At the top of a forklift's innermost mast stage, this piece joins the two upright rails and holds them at their distance. The datum is the plane of the rails' back faces, which span 165 to 246 mm on either side of the middle. Chain and hose sheaves rise past in front and reach 5 mm behind that plane, out to 125 mm from the middle. The next stage's rails begin 217.5 mm out, and its crosshead 48 mm behind the plane. Two carriage stops lie against the underside, 90 mm below the rail heads, with M10 threads 24 mm behind the plane, 148 and 182 mm out on each side. If the lift overruns, they push up with 31.5 kN in all, about 144 mm out and 11 mm in front of the plane. We need 100 a year.

The piece has to pass behind the sheaves and still reach forward to the rails, so I cut it to a shallow bracket shape in plan. In the middle its front edge stands 16 mm behind the datum plane, 11 clear of the sheaves; from 160 mm outward it comes forward to the rails. The back edge lies 42 mm behind the plane and clears the crosshead by 6. At 214 mm from the middle the ends miss the next stage's rails by 3.5.

It is flame-cut from 80 mm S355 plate and welded to the rails. The height gives long upright seams, which make stiff corners. At the ends, though, a seam has only those 3.5 mm of room, and a 6 mm fillet would strike the next stage's rails. So the front upright edge of each end has a 10 mm half V at 45°, flame-cut with the outline, and its seam is dressed flush with the end. An overrun puts 15.8 kN on each side, 21 mm from the rail and 37 in front of the piece's middle. That is 0.33 kN m of bending, or 12 MPa in the thinnest section, and 0.58 kN m of twist, about 28 MPa. Four 11 mm holes run right through for the stops' screws.

The part in CadQuery (millimetres):

```python
"""Inner head tie. The datum plane, on the rails' back faces, is x = -108; x runs to the rear, and z = 0 is the underside."""

import cadquery as cq

RAIL_DEPTH = 130
STAGGER = 22
OUTER_X = -129
INNER_X = OUTER_X - 2 * STAGGER
INNER_BACK = INNER_X + RAIL_DEPTH / 2
HEAD_TIE_T = 80
CARRIAGE_STOP_SCREWS = [(-84, 148), (-84, 182)]
WELD_V = 10  # half V on the front upright edge of each end; its seam is dressed flush with the end


def mirrored(points):
    """The right half of an outline, from front to rear, closed by its left half."""
    return [*points, *((x, -y) for x, y in points[::-1])]


plate = (
    cq.Workplane("XY")
    .polyline(mirrored([(-92, 135), (INNER_BACK, 160), (INNER_BACK, 214 - WELD_V), (INNER_BACK + WELD_V, 214), (-66, 214)]))
    .close()
    .extrude(HEAD_TIE_T)
)
plate = plate.edges("|Z").edges(cq.selectors.BoxSelector((-93, -136, 0), (-91, 136, HEAD_TIE_T))).fillet(8)
plate = plate.edges("|Z and >X").fillet(10)

screw_holes = cq.Workplane("XY").pushPoints(mirrored(CARRIAGE_STOP_SCREWS)).circle(11 / 2).extrude(HEAD_TIE_T)

result = plate.cut(screw_holes)
```
